- Outer half of a toy puppy's left hind leg: the visible thigh and paw. The leg swings up to 13° each way about the hip and stays clear of the floor while the toy stands level.
- Positions are (back, up) from the hip axis, on the seam between the halves. The floor is 48 mm below the hip.
- The inner half has the same rim: a thigh 41 mm wide and a paw about 50 mm long, from 21 mm above the hip to 37 mm below it.
- It has 5.35 mm sockets, 1.2 mm deep, at (−13, 3) and (−4, −16). A 2.6 × 8 mm tapping screw comes through each, with its head seated 2.8 mm behind the seam.
- Room outward: 20 mm from the seam.
- A child may pull the paw outward with 90 N.
- One per toy, 100,000 toys a year.

The leg's whole outward face is here, so the screws must come from the other half and the skin stays closed. Two 5.2 mm bosses take them. Each boss passes 1.2 mm beyond the seam into the inner half's socket, which aligns the rims without a lip.

A 90 N pull at the paw pries the halves apart about the top of the thigh. The lower screw takes roughly 110 N, over about 6 mm of thread.

The half is a hollow ABS moulding with a 1.7 mm wall, 12 mm deep at the thigh and 15 mm at the paw. Its skin narrows away from the seam, so it leaves the mould in a straight pull. The sole is flat at 37 mm below the hip, 11 mm off the floor, and the toes still clear by more than 3 mm at 13° of swing. A 3 mm blend softens the ankle; the toes keep their creases.

The model, in CadQuery:

```python
"""Hind left outer."""

import math
import cadquery as cq

DRAFT, SKIN_DRAFT = 0.7, 1.5
SCREW_GRIP = 6
PILOT = 2.05
BOSS = 5.2
LEG_WALL = 1.7
SOLE = -37
HIND = dict(
    limb=((-2, 21), (13, 15.5), (18, 2), (11, -12), (8, -26), (1, -42), (-10, -39), (-19, -21), (-23, -2), (-16, 14.5)),
    thick=12,
    paws=((-10, -35, 24, 13, 15), (-27, -34, 10.5, 11.5, 7.5)),
    screws=((-13, 3), (-4, -16)),
)
ANKLE_BLEND = 3
SLOPE, LEAN = math.tan(math.radians(DRAFT)), math.tan(math.radians(SKIN_DRAFT))


def post(d, root, tip, lead=0.0, flare=0.0):
    """A round post or hole along z, d across at its tip and drafted from its root. lead chamfers the tip, flare the root."""
    way, r = math.copysign(1, tip - root), d / 2
    wide = r + SLOPE * abs(tip - root)
    start = [(wide + flare, root), (wide, root + way * flare)] if flare else [(wide, root)]
    end = [(r, tip - way * lead), (r - lead, tip)] if lead else [(r, tip)]
    return turned([(0, root), *start, *end, (0, tip)])


def pilot(mouth, bottom, d=PILOT):
    """A drafted hole along z for a tapping screw, with a lead-in at its mouth."""
    return post(d - 2 * SLOPE * (abs(bottom - mouth) - SCREW_GRIP), mouth, bottom, flare=0.25)


def turned(profile):
    """The solid that a profile of (radius, z) sweeps round z."""
    return cq.Workplane("XZ").polyline(profile).close().revolve(360, (0, 0), (0, 1))


def oval(x, y, a, b, front=2.2, back=2.2):
    """Twelve points on an ellipse, with a fullness that runs from its -x end to its +x end."""
    return tuple(
        (x + a * math.sin(t), y - b * math.cos(t), (front + back + (back - front) * math.sin(t)) / 2)
        for t in (k * math.pi / 6 for k in range(12))
    )


def rings(rim, apex, high, inset=0.0, full=None, around=24, count=12):
    """The contours of a smooth mound over the closed outline rim (x, y, fullness: 2 is elliptic, 4 boxy), highest at apex.
    inset: so far under that skin, and from 1 below the rim."""
    centre = cq.Vector(*apex)
    laps = rim * 3 + rim[:1]  # the middle lap is smooth all round
    steps = [math.dist(a[:2], b[:2]) for a, b in zip(laps, laps[1:])]
    outline = cq.Edge.makeSpline(
        [cq.Vector(p[0], p[1], (full or p[2]) / 1000) for p in laps],
        parameters=[sum(steps[:k]) for k in range(len(laps))],
    )
    stations = [outline.positionAt((1 + i / around) / 3) for i in range(around)]
    spokes = [(cq.Vector(p.x, p.y, 0) - centre, 1000 * p.z) for p in stations]
    pace = math.sqrt(2 * around / sum(power for _, power in spokes))
    last = math.radians(87.5)

    def point(i, t):
        spoke, power = spokes[i % around]
        p = centre + spoke * (math.sqrt(1 - t ** power) * (1 - LEAN * t * high / spoke.Length))
        return cq.Vector(p.x, p.y, t * high)

    for j in range(count):
        t = math.sin(last * j / (count - 1)) ** pace
        ring = [point(i, t) for i in range(around)]
        normals = [
            (point(i + 1, t) - point(i - 1, t)).cross(point(i, t + 1e-5) - p).normalized()
            for i, p in enumerate(ring)
        ]
        depth = math.copysign(inset, normals[0].dot(ring[0] - centre))
        ring = [p - n * depth for p, n in zip(ring, normals)]
        if j == 0:
            ring = [cq.Vector(p.x, p.y, -1.0 if inset else 0.0) for p in ring]
        if j == count - 1:
            level = sum(q.z for q in ring) / around
            ring = [cq.Vector(p.x, p.y, level) for p in ring]
        edge = cq.Edge.makeSpline(ring, periodic=True, parameters=list(range(around + 1)))
        yield cq.Wire.assembleEdges([edge])


def mound(*shape, **sizes):
    return cq.Solid.makeLoft(list(rings(*shape, **sizes)))


def beyond(point, normal):
    """All that lies on one side of a plane."""
    return cq.Workplane(cq.Plane(point, (1, 0, 0), normal)).box(400, 400, 200, centered=(True, True, False))


def leg(inset=0.0):
    limb = mound(HIND["limb"], (-2, -2), HIND["thick"], inset, full=2.3)
    paws = [mound(oval(*p[:4], front=n), p[:2], p[4], inset) for p, n in zip(HIND["paws"], (3, 2.2))]
    whole = cq.Workplane(obj=limb.fuse(*paws).clean())
    whole = whole.cut(beyond((0, SOLE + inset, 0), (0, -1, SLOPE)))
    if not inset:
        curved = [f.Edges() for f in whole.faces("not %PLANE").vals()]

        def is_crease(e):
            middle = e.positionAt(0.5)
            shared = sum(any(e.isSame(other) for other in edges) for edges in curved) == 2
            return shared and middle.y < -15 and middle.x >= -23.5  # the toes keep their creases

        whole = whole.edges().filter(is_crease).fillet(ANKLE_BLEND)
    return whole


LEG_SPIGOT = 1.2  # the outer half's bosses enter the inner half's


def leg_outer():
    boss = post(BOSS, 16, -LEG_SPIGOT, lead=0.3).cut(pilot(-LEG_SPIGOT, 16))
    spigot = boss.cut(beyond((0, 0, 0), (0, 0, 1)))
    screws = cq.Workplane("XY").pushPoints(HIND["screws"])
    cavity = leg(LEG_WALL).cut(screws.eachpoint(boss.val()))
    return leg().cut(cavity).union(screws.eachpoint(spigot.val()))


result = leg_outer()
```
